This body holds the oil, pump, valves and cylinder of a hand-pumped coin-cell press at 28 MPa; the carried press may weigh 14 kg, and 300 are made a year. From the ram's axis (x right, y back) and the bench (z), it seats a 54 mm cylinder with a 52 mm foot at z 22, fed at z 52, and at z 121 two M16 columns with 17 mm pilots at (-42, 42) and (42, -42), each pulling 17 kN; the M20 pump sleeve lies along y at x 85, z 31, the 28 mm shaft housing along x at y 28, z 24, the release valve along y at x 69.5, z 52, and the M10 gauge post stands at x 85, y 38. It also takes M12 check and relief valves and M8 bench screws, bathes the eccentric in oil and stores the ram's 24 mL.

The press is carried, so weight picks the metal. The block is 173 x 132 x 121 mm, which solid would be 21.7 kg in steel and 7.5 kg in 6061-T6. I mill it from solid, because at 300 a year a casting needs a pattern, and its pores could open into the oilways.

The oilways are straight 4 mm drillings from faces a drill can reach. Two cross-drillings at z 52 stay open at the outside, so each gets a seat for a ball and a thread for a screw.

The cylinder's bore narrows from 54 to 52 mm below the oil port, so the seal on the foot passes the port without touching its edge. The column threads run 28 mm deep; even with 19 mm engaged, of which the block's thread fills 7/8 at its 16 mm diameter, 17,000 / (7/8 x π x 16 x 19) gives 20 MPa of shear.

The tank is about 124 mL, air and valves included, well over the ram's 24. An 8 mm well leads its oil down to the eccentric. Paint is masked off the fits.

CAD program (build123d, mm):

```python
"""Base."""

import math
from build123d import *

LOOSE = 0.5  # between faces that must not touch
HONE = 0.2
EDGE = 0.5
DRILL_POINT = 118
FINE, EXTRA_FINE = 1.5, 1  # pitches
TAP_RUN_OUT, REAM_SHORT, OVERRUN = 2.5, 0.5, 3  # under a fine tap, under a reamer, past a crossing oilway
LEAD_IN = 30  # degrees, into a seal's bore or a locating one
BASE_LEFT, BASE_RIGHT, BASE_FRONT, BASE_BACK, BASE_H = -58, 115, -75, 57, 121
SLOPE_Y, SLOPE_Z, BASE_CORNER, BASE_EDGE = -58, 84, 3, 1
PUMP_X = 85  # pump, check valves, filler and gauge lie in this plane
TANK_W, TANK_FRONT, TANK_BACK, TANK_FLOOR, TANK_R = 38, -52, 21.5, 75, 10
OILWAY_D, GALLERY_Z = 4, 52
FLOOD_X, FLOOD_Y, FLOOD_D = 75.5, 14, 8  # well from the tank down to the eccentric, wide enough for air to rise as oil sinks
PLUG_THREAD = 8
PLUG_CORE = 6.8
PLUG_TAPPED = 11
PLUG_DRILLED = 13
BENCH_X, BENCH_Y, BENCH_PITCH, BENCH_SCREW, BENCH_TAPPED = 7, -9, 100, 8, 16  # ISO metric holes for the user's screws through a bench or glove box floor
BENCH_HOLES = [(BENCH_X + p.position.X, BENCH_Y + p.position.Y) for p in GridLocations(BENCH_PITCH, BENCH_PITCH, 2, 2)]
COLUMN_XY = 42
COLUMN_THREAD = 16
COLUMN_PILOT_D = 17
COLUMN_PILOT_L = 4
COLUMN_STUD = 30
COLUMN_MOUTH, COLUMN_SEAT, COLUMN_SEAT_TAPPED = 18, COLUMN_PILOT_L + 1, COLUMN_STUD + 3  # in the block
COLUMNS = [(-COLUMN_XY, COLUMN_XY, -43), (COLUMN_XY, -COLUMN_XY, 31)]  # x, y, turn of the spanner flats
CYL_Z = 22
CYL_D = 54
CYL_THREAD = 16
CYL_NUT_Z = 12
CYL_NUT_ROOM = 38
CYL_MOUTH = 56
CYL_FOOT_D = 52
CYL_SEAT_Z = GALLERY_Z - 3
CYL_SEAT_CONE = 10
SHAFT_Y = 28
SHAFT_Z = 24
SWING = 80
THROW = 8
PIN_L = 12
DISC_T = 7
DOWEL_D = 6
DOWEL_DRILLED = 13
DOWEL_FIT = 0.03
DOWEL_Y = -19
PILOT_D = 28
PILOT_MOUTH = 29.5
FLANGE_PCD = 36
FLANGE_SCREW = 4
FLANGE_TAPPED = 10
FLANGE_SCREWS = 4
FLANGE_HOLES = [(p.position.X, p.position.Y) for p in PolarLocations(FLANGE_PCD / 2, FLANGE_SCREWS, 45)]
PUMP_Z = 31
HEAD_L = 20
HEAD_AF = 10
HEAD_ROOM = 23
SLEEVE_T = 4
SLEEVE_THREAD = 20
SLEEVE_THREAD_L = 12
SLEEVE_NOSE_D = 17
SLEEVE_L = 25
GUIDE_PLUG_THREAD = 24
GUIDE_PLUG_TAPPED = 9
GUIDE_PLUG_SPOT_D = 29
SPOT_DEPTH = 1
PUMP_STROKE = 2 * THROW * math.sin(math.radians(SWING / 2))
PLUNGER_Y = SHAFT_Y + PUMP_STROKE / 2  # middle of the head, lever upright
SLEEVE_Y = PLUNGER_Y - PUMP_STROKE - HEAD_L / 2 - LOOSE - SLEEVE_T
DISC_X = PUMP_X - HEAD_AF / 2 + PIN_L + DISC_T
PILOT_DEPTH = BASE_RIGHT - DISC_X + DISC_T + EDGE
SLEEVE_DEPTH = BASE_BACK - SLEEVE_Y  # depths from the back of the block
SLEEVE_TAPPED, SLEEVE_DRILLED = SLEEVE_DEPTH + SLEEVE_THREAD_L + 1.5 * EXTRA_FINE, SLEEVE_DEPTH + SLEEVE_L + 1
SLEEVE_RUN_OUT = SLEEVE_TAPPED + 1.5 * EXTRA_FINE
INLET_Y = -42
OUTLET_Y = -26
BALL_D = 6
SEAT_D = 10
SEAT_L = 8
SEAT_DEPTH = 26
VALVE_THREAD = 12
VALVE_TAPPED = 19
VALVE_SPOT_D = 16
VALVE_SINK_D = 20
PORT_FACE = TANK_FLOOR - SPOT_DEPTH
INLET_FACE = PUMP_Z - (PORT_FACE - GALLERY_Z)
STRAINER_DRILLED = VALVE_TAPPED + TAP_RUN_OUT
BALL_RISE = math.sqrt(BALL_D**2 - OILWAY_D**2) / 2  # ball's centre over the edge of its seat
PLUG_BALL_DEPTH = PLUG_DRILLED + (PLUG_CORE - OILWAY_D) / 2 / math.tan(math.radians(DRILL_POINT / 2)) - BALL_RISE
RELIEF_Y = 0
RELIEF_DRILLED = 25
RELEASE_X = 69.5
GLAND_THREAD = 22
GLAND_TAPPED = 19
GLAND_ROOM = 23.5
STEM_D = 13
STEM_MOUTH = 14.5
RELEASE_SEAT_Y = -22
RETURN_Y = -30
RELEASE_THREAD = 12
RELEASE_SEAT_L = 13
RELEASE_WASHER = (6.2, 9.9, 1.5)
RELEASE_DEPTH = RELEASE_SEAT_L + RELEASE_WASHER[2]
COVER_W = 60
COVER_FRONT = -57.5
COVER_BACK = 52.5
COVER_SCREW = 4
COVER_TAPPED = 11
COVER_MARGIN = 5.5
COVER_RING, COVER_RING_OFFSET, COVER_GROOVE = (68, 2), 2.5, 1.5  # an O-ring laid round the tank, so the cover bears on metal
COVER_Y = (COVER_FRONT + COVER_BACK) / 2
COVER_L = COVER_BACK - COVER_FRONT
COVER_HOLES = [(sx * (COVER_W / 2 - COVER_MARGIN), sy * (COVER_L / 2 - COVER_MARGIN)) for sx in (-1, 1) for sy in (-1, 1)]
GAUGE_Y = 38
POST_THREAD = 10
POST_NOSE_D = 8
PORT_TAPPED = 12
PORT_DRILLED = 14
PORT_DEPTH = 22
PORT_CONE = 20  # degrees, from the thread's core into the bore of the post's hard O-ring
COARSE = {4: 0.7, 6: 1, 8: 1.25, 10: 1.5, 12: 1.75, 14: 2, 16: 2}
CLEARANCE = {4: 4.5, 10: 11, 14: 15, 16: 17}
GROOVE_W = {1.5: 2, 1.8: 2.4, 2: 2.6, 2.5: 3.3}  # by the O-ring's cord
UP, DOWN, LEFT, RIGHT, REAR, FRONT = (0, 0, 1), (0, 0, -1), (-1, 0, 0), (1, 0, 0), (0, 1, 0), (0, -1, 0)


def outline(points, at=(0, 0, 0), way=UP):
    corners = [Vector(p[0] / 2, p[1]) for p in points]
    path = []
    for k, (point, corner) in enumerate(zip(points, corners)):
        beside = corners[k - 1], corners[(k + 1) % len(corners)]
        path += [corner + (other - corner).normalized() * point[2] for other in beside] if len(point) > 2 else [corner]
    frame = Plane(origin=at, z_dir=way)
    with BuildSketch(Plane(origin=at, x_dir=frame.x_dir, z_dir=-frame.y_dir)) as half:
        Polygon(*path, align=None)
    return half.sketch


def step(d, start, end):
    return [(d, start), (d, end)]


def point(d, depth):
    """The cone that a drill leaves beyond its full diameter."""
    return [(0, depth + d / 2 / math.tan(math.radians(DRILL_POINT / 2)))]


def drilled(d, depth):
    """A blind coarse thread is drilled three pitches deeper."""
    return depth + round(3 * COARSE[d])


def tapped(d, depth, start=0):
    core = round(d - COARSE[d] + 0.001, 1)
    return step(d, start, depth) + step(core, depth, drilled(d, depth)) + point(core, drilled(d, depth))


def ream_drill(d):
    return d - (0.2 if d <= 13 else 0.5)


def reamed(d, start, end):
    """A blind reamed bore; its last bit stays as drilled."""
    return step(d, start, end - REAM_SHORT) + step(ream_drill(d), end - REAM_SHORT, end)


def lead_in(mouth, d, start, angle=LEAD_IN):
    """The depth at which the cone from that mouth meets the bore."""
    return start + (mouth - d) / 2 / math.tan(math.radians(angle))


def bore(at, way, points):
    """Cuts a hole of that outline, (diameter, depth), into the part being built."""
    closed = [(0, points[0][1]), *points] + ([(0, points[-1][1])] if points[-1][0] else [])
    revolve(outline(closed, at, way), Axis(at, way), mode=Mode.SUBTRACT)


def oilway(start, end):
    return step(OILWAY_D, start, end) + point(OILWAY_D, end)


def base_plan():
    with BuildSketch() as plan:
        with Locations((BASE_LEFT, BASE_FRONT)):
            Rectangle(BASE_RIGHT - BASE_LEFT, BASE_BACK - BASE_FRONT, align=(Align.MIN, Align.MIN))
        chamfer(plan.vertices(), BASE_CORNER)
    return plan.sketch


def tank_plan(grown, z):
    with BuildSketch(Plane.XY.offset(z)) as plan:
        with Locations((PUMP_X, (TANK_FRONT + TANK_BACK) / 2)):
            RectangleRounded(TANK_W + 2 * grown, TANK_BACK - TANK_FRONT + 2 * grown, TANK_R + grown)
    return plan.sketch


with BuildPart() as base:
    extrude(base_plan(), BASE_H)
    chamfer(base.edges().filter_by(Plane.XY), BASE_EDGE)
    with BuildSketch(Plane.YZ.offset(BASE_LEFT)):
        Polygon((BASE_FRONT, SLOPE_Z), (SLOPE_Y, BASE_H), (BASE_FRONT, BASE_H), align=None)
    extrude(amount=BASE_RIGHT - BASE_LEFT, mode=Mode.SUBTRACT)
    rise = Vector(0, SLOPE_Y - BASE_FRONT, BASE_H - SLOPE_Z)
    with BuildSketch(Plane((0, BASE_FRONT, SLOPE_Z), RIGHT, rise)):  # breaks both edges of the slope
        with Locations((BASE_LEFT, 0), (BASE_RIGHT, 0)):
            RegularPolygon(BASE_EDGE, 4)
    extrude(amount=rise.length + BASE_EDGE, mode=Mode.SUBTRACT)

    # Tank, groove for the cover's O-ring, and cover screws
    extrude(tank_plan(0, TANK_FLOOR), BASE_H - TANK_FLOOR, mode=Mode.SUBTRACT)
    outer, inner = (tank_plan(COVER_RING_OFFSET + side * GROOVE_W[COVER_RING[1]] / 2, BASE_H - COVER_GROOVE) for side in (1, -1))
    extrude(outer - inner, COVER_GROOVE, dir=UP, mode=Mode.SUBTRACT)
    for x, y in COVER_HOLES:
        bore((PUMP_X + x, COVER_Y + y, BASE_H), DOWN, tapped(COVER_SCREW, COVER_TAPPED))

    # Seats of the columns and the cylinder
    for x, y, _ in COLUMNS:
        bore((x, y, BASE_H), DOWN, [(COLUMN_MOUTH, 0), *step(COLUMN_PILOT_D, lead_in(COLUMN_MOUTH, COLUMN_PILOT_D, 0), COLUMN_SEAT)] + tapped(COLUMN_THREAD, COLUMN_SEAT_TAPPED, COLUMN_SEAT))
    wide = BASE_H - CYL_SEAT_Z
    bore((0, 0, BASE_H), DOWN,
         [(CYL_MOUTH, 0), *step(CYL_D, lead_in(CYL_MOUTH, CYL_D, 0), wide), *step(CYL_FOOT_D, lead_in(CYL_D, CYL_FOOT_D, wide, CYL_SEAT_CONE), BASE_H - CYL_Z)])
    bore((0, 0, 0), UP, step(CYL_NUT_ROOM, 0, CYL_NUT_Z) + step(CLEARANCE[CYL_THREAD], CYL_NUT_Z, CYL_Z))

    # Fixing holes in the underside
    for x, y in BENCH_HOLES:
        bore((x, y, 0), UP, tapped(BENCH_SCREW, BENCH_TAPPED))

    # Pump bore from the back: guide plug, room for the plunger's head, sleeve, and the passage to both check valves
    core = SLEEVE_THREAD - EXTRA_FINE
    bore((PUMP_X, BASE_BACK, PUMP_Z), FRONT,
         step(GUIDE_PLUG_SPOT_D, 0, SPOT_DEPTH) + step(GUIDE_PLUG_THREAD, SPOT_DEPTH, GUIDE_PLUG_TAPPED) + step(HEAD_ROOM, GUIDE_PLUG_TAPPED, SLEEVE_DEPTH)
         + step(SLEEVE_THREAD, SLEEVE_DEPTH, SLEEVE_TAPPED) + step(core, SLEEVE_TAPPED, SLEEVE_RUN_OUT)
         + reamed(SLEEVE_NOSE_D, lead_in(core, SLEEVE_NOSE_D, SLEEVE_RUN_OUT), SLEEVE_DRILLED) + point(ream_drill(SLEEVE_NOSE_D), SLEEVE_DRILLED))
    bore((PUMP_X, BASE_BACK, PUMP_Z), FRONT, oilway(SLEEVE_DRILLED, BASE_BACK - INLET_Y))

    # The eccentric runs in tank oil, and what leaks past the plunger goes back there
    well = TANK_FLOOR - PUMP_Z - OVERRUN
    bore((FLOOD_X, FLOOD_Y, TANK_FLOOR), DOWN, step(FLOOD_D, 0, well) + point(FLOOD_D, well))

    # Seat of the shaft housing
    bore((BASE_RIGHT, SHAFT_Y, SHAFT_Z), LEFT, [(PILOT_MOUTH, 0), *step(PILOT_D, lead_in(PILOT_MOUTH, PILOT_D, 0), PILOT_DEPTH)])
    for u, v in FLANGE_HOLES:
        bore((BASE_RIGHT, SHAFT_Y + u, SHAFT_Z + v), LEFT, tapped(FLANGE_SCREW, FLANGE_TAPPED))
    tight, pilot = DOWEL_D - DOWEL_FIT, ream_drill(DOWEL_D)
    bore((BASE_RIGHT, SHAFT_Y + DOWEL_Y, SHAFT_Z), LEFT,
         [(tight + 2 * HONE, 0), *step(tight, HONE, DOWEL_DRILLED - REAM_SHORT), *step(pilot, DOWEL_DRILLED - REAM_SHORT, DOWEL_DRILLED), *point(pilot, DOWEL_DRILLED)])

    # Inlet valve from below; strainer, outlet and relief valves from the tank floor
    chamber, port = VALVE_THREAD - FINE, step(VALVE_SPOT_D, -SPOT_DEPTH, 0) + step(VALVE_THREAD, 0, VALVE_TAPPED)
    valve = port + step(chamber, VALVE_TAPPED, SEAT_DEPTH) + reamed(SEAT_D, SEAT_DEPTH, SEAT_DEPTH + SEAT_L)
    bore((PUMP_X, INLET_Y, 0), UP, step(VALVE_SINK_D, 0, INLET_FACE - SPOT_DEPTH))
    bore((PUMP_X, INLET_Y, INLET_FACE), UP, valve + step(OILWAY_D, SEAT_DEPTH + SEAT_L, PORT_FACE - INLET_FACE))
    bore((PUMP_X, INLET_Y, PORT_FACE), DOWN, step(VALVE_THREAD, -SPOT_DEPTH, VALVE_TAPPED) + step(chamber, VALVE_TAPPED, STRAINER_DRILLED))  # the strainer has no washer, and no spot face
    bore((PUMP_X, OUTLET_Y, PORT_FACE), DOWN, valve + oilway(SEAT_DEPTH + SEAT_L, PORT_FACE - PUMP_Z + OVERRUN))
    bore((PUMP_X, RELIEF_Y, PORT_FACE), DOWN, port + step(chamber, VALVE_TAPPED, RELIEF_DRILLED))

    # Pressure galleries: one from the back to the outlet valve, one from the right to the cylinder
    plug = step(PLUG_THREAD, 0, PLUG_TAPPED) + step(PLUG_CORE, PLUG_TAPPED, PLUG_DRILLED)
    seat = PLUG_BALL_DEPTH + BALL_RISE
    bore((PUMP_X, BASE_BACK, GALLERY_Z), FRONT, plug + oilway(seat, BASE_BACK - OUTLET_Y))
    bore((BASE_RIGHT, 0, GALLERY_Z), LEFT, plug + oilway(seat, BASE_RIGHT - CYL_D / 2 + OVERRUN))

    # Release valve and its return to the tank
    seat = RELEASE_SEAT_Y - BASE_FRONT
    floor = seat + RELEASE_DEPTH
    bore((RELEASE_X, BASE_FRONT, GALLERY_Z), REAR,
         step(GLAND_THREAD, 0, GLAND_TAPPED) + step(GLAND_THREAD - FINE, GLAND_TAPPED, GLAND_ROOM) + [(STEM_MOUTH, GLAND_ROOM)]
         + reamed(STEM_D, lead_in(STEM_MOUTH, STEM_D, GLAND_ROOM), seat)
         + step(RELEASE_THREAD, seat, floor - TAP_RUN_OUT) + step(RELEASE_THREAD - EXTRA_FINE, floor - TAP_RUN_OUT, floor) + oilway(floor, OVERRUN - BASE_FRONT))
    bore((RELEASE_X, RETURN_Y, TANK_FLOOR), DOWN, oilway(0, TANK_FLOOR - GALLERY_Z))

    # Gauge port
    core = POST_THREAD - EXTRA_FINE
    bore((PUMP_X, GAUGE_Y, BASE_H), DOWN,
         step(POST_THREAD, 0, PORT_TAPPED) + step(core, PORT_TAPPED, PORT_DRILLED)
         + reamed(POST_NOSE_D, lead_in(core, POST_NOSE_D, PORT_DRILLED, PORT_CONE), PORT_DEPTH) + point(ream_drill(POST_NOSE_D), PORT_DEPTH))
    bore((PUMP_X, GAUGE_Y, BASE_H), DOWN, oilway(PORT_DEPTH, BASE_H - GALLERY_Z + OVERRUN))

result = base.part
```
